Connect a servo motor to the first wheel of a gear drive, turning four times as fast as the wheel. Stations are in mm, rearward from the case's front face. The wheel has 56 teeth of module 0.8, 20 degrees, shifted by -0.3; it runs 28 mm away, from 16.5 to 28.5. One 8 x 22 x 7 bearing is available, from 6.5, free to float. The motor shaft is plain, 14 mm thick, and reaches from 83.9 forward to 53.9. It locates your part endwise, may bear only 245 N sideways and may lie 0.04 off line. A bought collar, 16 x 32 x 11, clamps from 68. A 21 mm housing bore surrounds the shaft from 52.5 to 67; no grease may pass it. Expect 3.3 Nm, a tooth force of 630 N and 3,000 rpm. Our shop cannot grind teeth. Quantity: 300 a year.

A tooth force of 630 N is more than twice what the motor shaft may bear, so the pinion sits right beside the bearing, with a slim neck of 9.6 mm behind it. The neck bends when the motor lies off line. In torsion it sees only 16 x 3,300 / (π x 9.6³) = 19 MPa. It is also just under the root of the teeth, 9.68 mm, so the hob runs out freely.

Four to one against 56 teeth gives 14, shifted by +0.3. The shaft is turned from 16MnCr5, hobbed and tumbled. Only the teeth are carburised, and the journal and socket are ground.

The socket is bored to 14.02 mm. Under the collar its wall is about 1 mm thick and slit through on both sides, so it closes on the motor shaft. Each slit ends in a 2.5 mm cross hole. A 24 mm slinger throws grease off before the 20 mm hub enters the housing bore with a 0.5 mm gap.

The part in build123d (millimetres):

```python
"""Input pinion shaft."""

from math import acos, cos, degrees, radians, sin, tan
from build123d import *

PRESSURE_ANGLE, SHIFT, BACKLASH = 20, 0.3, 0.06  # pinions +, wheels -; backlash comes off each gear, with room for the quench
MODULE_1 = 0.8
PINION_1 = 14
WIDTH_1 = 12
WHEEL_1_Y = 16.5
KEYWAY_R = 0.5
SEAT_FIT = 0.009
LEAD = 0.5
SMALL_LEAD = 0.3
EDGE = 0.5
RELIEF_W, RELIEF_DEEP = 1.2, 0.2  # grinding reliefs
CENTRE_D, CENTRE_PILOT, CENTRE_DEEP = 3.4, 1.6, 3.5  # DIN 332 A centre holes
B608 = (8, 22, 7, 12.5)
COLLAR = (16, 32, 11)
CLIP_8 = (7.6, 0.8, 1.5, 3.2)
CLIP_PLAY = 0.1
SEAM_Y = 50
IN_FRONT_Y = 6.5
BLOCK_H = 33
GASKET_T = 1
GASKET_SQUEEZE = 0.1
IN_END_Y, IN_NECK_D, IN_CONE_Y, SLINGER_D, SLINGER_Y, HUB_D = 4, 9.6, 42, 24, 51.5, 20
COLLAR_Y, CLAMP_D, SLIT_W, SLIT_END_Y, SLIT_END_D = 68, COLLAR[0] - 0.04, 1, 65, 2.5  # the hub's slit end, under the collar
SOCKET_MOUTH_Y = COLLAR_Y + COLLAR[2]
SOCKET_DRILL, SOCKET_RELIEF_D, SOCKET_RELIEF_W = 11.5, 15.4, 4
PINION_1_Y = (WHEEL_1_Y - 0.5, WHEEL_1_Y + WIDTH_1 + 0.5)
MOTOR_Y = SEAM_Y + BLOCK_H + GASKET_T - GASKET_SQUEEZE
MOTOR_SHAFT_D = 14
MOTOR_SHAFT_L = 30
SOCKET_BORE, SOCKET_FLOOR_Y = MOTOR_SHAFT_D + 0.02, MOTOR_Y - MOTOR_SHAFT_L  # F6; the motor shaft stops on the floor


def polar(r, angle):
    return (r * cos(radians(angle)), r * sin(radians(angle)))


def half_section(points):
    """The section of a round piece, from (radius, z) corners."""
    with BuildSketch(Plane.XZ) as section:
        with BuildLine():
            Polyline(*points, close=True)
        make_face()
    return section.sketch


def bore_tool(x, y, mouth, floor, d, lead=LEAD, point=180):
    """The room of a hole along z, with a lead-in at its mouth and the drill's point beyond its floor."""
    way, r = (1 if floor > mouth else -1), d / 2
    rim = [(r, mouth + way * lead)] if lead else []
    tip = floor + way * r * tan(radians(90 - point / 2))
    with BuildPart() as room:
        revolve(half_section([(0, mouth), (r + lead, mouth), *rim, (r, floor), (0, tip)]), Axis.Z)
    return Pos(x, y) * room.part


def tip_radius(module, teeth, shift):
    return module * (teeth / 2 + 1 + shift)


def tooth_gaps(module, teeth, shift, z):
    """All that the hob takes from a blank, with a tooth on +x: involute flanks and rounded roots."""
    alpha, pitch_r = radians(PRESSURE_ANGLE), module * teeth / 2
    base, top, root = pitch_r * cos(alpha), tip_radius(module, teeth, shift) + 0.15, pitch_r - module * (1.25 - shift)
    thickness = module * (radians(90) + 2 * shift * tan(alpha)) - BACKLASH

    def half_gap(r):
        roll = acos(min(base / r, 1))
        return 180 / teeth - degrees(thickness / (2 * pitch_r) + tan(alpha) - alpha - tan(roll) + roll)

    foot = root + 0.3 * module
    radii = [foot + (top - foot) * k / 5 for k in range(6)]
    toe = half_gap(foot) - degrees(0.28 * module / root)
    with BuildSketch() as gap:
        with BuildLine():
            for side in (-1, 1):
                Spline(*[polar(r, side * half_gap(r)) for r in radii])
                TangentArc(polar(root, side * toe), polar(foot, side * half_gap(foot)), tangent=polar(1, side * (toe + 90)))
            Polyline(polar(top, -half_gap(top)), (top + 0.5, 0), polar(top, half_gap(top)))
            Line(polar(root, -toe), polar(root, toe))
        make_face()
    return Sketch([Pos(0, 0, z) * place * gap.face() for place in PolarLocations(0, teeth, 180 / teeth).local_locations])


def relief(d, start, stock_r):
    """A grinding relief in a seat of diameter d, from the seat's surface toward a shoulder behind it."""
    return [(stock_r, start - RELIEF_W), (d / 2 - RELIEF_DEEP, start - RELIEF_W), (d / 2 - RELIEF_DEEP, start)]


def clip_groove(clip, start, r):
    end = start + clip[1] + CLIP_PLAY
    return [(r, start), (clip[0] / 2, start), (clip[0] / 2, end), (r, end)]


def centre_hole(end, way, d=CENTRE_D):
    cone = (d - CENTRE_PILOT) / 2 / tan(radians(30))
    with BuildPart() as room:
        revolve(half_section([(0, end), (d / 2, end), (CENTRE_PILOT / 2, end + way * cone), (CENTRE_PILOT / 2, end + way * (CENTRE_DEEP - 0.5)),
                              (0, end + way * CENTRE_DEEP)]), Axis.Z)
    return room.part


def input_profile(stock=0):
    journal, neck, tip = (B608[0] + SEAT_FIT) / 2 + stock, IN_NECK_D / 2, tip_radius(MODULE_1, PINION_1, SHIFT)
    slinger, hub, clamp = SLINGER_D / 2, HUB_D / 2, CLAMP_D / 2
    shoulder, (first, last) = IN_FRONT_Y + B608[2], PINION_1_Y
    return [(journal - LEAD, IN_END_Y), (journal, IN_END_Y + LEAD), *clip_groove(CLIP_8, IN_FRONT_Y - CLIP_8[1] - CLIP_PLAY, journal),
            *relief(B608[0], shoulder, journal), (neck, shoulder),
            (neck, first - tip + neck), (tip, first), (tip, last), (neck, last + tip - neck),
            (neck, IN_CONE_Y), (slinger, IN_CONE_Y + slinger - neck), (slinger, SLINGER_Y), (hub + 1, SLINGER_Y), (hub, SLINGER_Y + 1),
            (hub, COLLAR_Y - SMALL_LEAD), (hub - SMALL_LEAD, COLLAR_Y), (clamp + EDGE, COLLAR_Y), (clamp, COLLAR_Y + EDGE),
            (clamp, SOCKET_MOUTH_Y - SMALL_LEAD), (clamp - SMALL_LEAD, SOCKET_MOUTH_Y)]


r, wide, relief_end = SOCKET_BORE / 2, SOCKET_RELIEF_D / 2, SOCKET_FLOOR_Y + SOCKET_RELIEF_W
socket = [(r + SMALL_LEAD, SOCKET_MOUTH_Y), (r, SOCKET_MOUTH_Y - SMALL_LEAD), (r, relief_end), (wide, relief_end), (wide, SOCKET_FLOOR_Y), (0, SOCKET_FLOOR_Y)]
with BuildPart() as shaft:
    revolve(half_section([(0, IN_END_Y), *input_profile(), *socket]), Axis.Z)
    fillet(shaft.edges().filter_by(GeomType.CIRCLE).filter_by(lambda e: abs(e.radius - wide) < 1e-3), KEYWAY_R)
    extrude(tooth_gaps(MODULE_1, PINION_1, SHIFT, PINION_1_Y[0] - 2), WIDTH_1 + 5, dir=(0, 0, 1), mode=Mode.SUBTRACT)
    add([centre_hole(IN_END_Y, 1), bore_tool(0, 0, SOCKET_MOUTH_Y, SOCKET_FLOOR_Y, SOCKET_DRILL, 0, 140)], mode=Mode.SUBTRACT)
    # The slit lets the collar close the socket; it ends in a cross hole
    with BuildSketch(Plane.YZ):
        with Locations((0, SLIT_END_Y)):
            Circle(SLIT_END_D / 2)
            Rectangle(SLIT_W, MOTOR_SHAFT_L, align=(Align.CENTER, Align.MIN))
    extrude(amount=HUB_D, both=True, mode=Mode.SUBTRACT)

result = shaft.part
```
